A worm-gear housing for a robot's shoulder needs a lid that also carries the second bearing of the arm's shaft, 20 × 32 × 7 mm, with its outer end 8 mm from the housing's face. That face has a 44 mm bore about the shaft and M3 threads at ±18.5 mm both ways; the worm wheel's 29 mm hub reaches 1 mm short of the face from inside, and a sheet-metal wall stands 24 mm behind the shaft's axis. The gear loads this bearing with about 160 N across the shaft, the bearing is fitted after the lid is screwed on, and 30 are needed a year.

This lid decides whether the shaft runs true, so it locates by a fit and not by its screws. A 43.96 mm spigot, 1.5 mm long, enters the housing's 44 mm bore, and the 32 mm bearing seat is bored concentric with it.

The plate is 8 mm thick: 7 mm for the bearing and 1 mm behind it. With the spigot, the shoulder that stops the outer ring is 2.5 mm thick. A 30 mm hole goes right through. It leaves the outer ring a 1 mm wide step and clears the turning 29 mm hub by 0.5 mm all round. The seat opens outward, so the bearing goes in last.

Outside, the cap is 46 mm square, which takes in the four screws and keeps 1 mm from the wall behind. The load spread over the seat is only 160 / (32 × 7) = 0.7 MPa, so 6061-T6 is ample. It is milled from flat bar in two set-ups and left bare.

The part in OpenSCAD (millimetres):

```openscad
// Shoulder cap.

$fn = 192;

CAP_T = 8;
SHOULDER_TEETH = 40;
CAP_SCREWS = [for (x = [-18.5, 18.5], y = [-18.5, 18.5]) [x, y]];
PRESS = 0.016;
LEAD_IN = 0.3; // chamfer at the mouths of seats and the ends of spigots
eps = 0.01;

SPIGOT_L = 1.5;
WHEEL_ROOM_D = SHOULDER_TEETH + 4;
SHOULDER_SEAT = [32 - PRESS, 7]; // diameter and depth of the bearing's seat; CAP_BORE makes the shoulder
CAP_HALF = 23;
CAP_SPIGOT = WHEEL_ROOM_D - 0.04;
CAP_BORE = 30;

module cap_outline() {
    r = 4.5;
    offset(r) offset(delta = -r) square(2 * CAP_HALF, center = true);
}

// A spigot that runs down from z = 0, with a lead-in at its end.
module spigot(d, length) {
    rotate_extrude()
        polygon([
            [0, -length],
            [d / 2 - LEAD_IN, -length],
            [d / 2, -length + LEAD_IN],
            [d / 2, 1],
            [0, 1]
        ]);
}

// A bore that runs down from z = 0, with a lead-in at its mouth.
module bore_seat(d, depth) {
    rotate_extrude()
        polygon([
            [0, -depth],
            [d / 2, -depth],
            [d / 2, -LEAD_IN],
            [d / 2 + LEAD_IN + eps, eps],
            [0, eps]
        ]);
}

module through_hole(d) {
    translate([0, 0, -SPIGOT_L - eps])
        cylinder(d = d, h = CAP_T + SPIGOT_L + 2 * eps);
}

difference() {
    union() {
        linear_extrude(CAP_T) cap_outline();
        spigot(CAP_SPIGOT, SPIGOT_L);
    }
    translate([0, 0, CAP_T]) bore_seat(SHOULDER_SEAT[0], SHOULDER_SEAT[1]);
    through_hole(CAP_BORE);
    for (at = CAP_SCREWS) translate(at) through_hole(3.4);
}
```
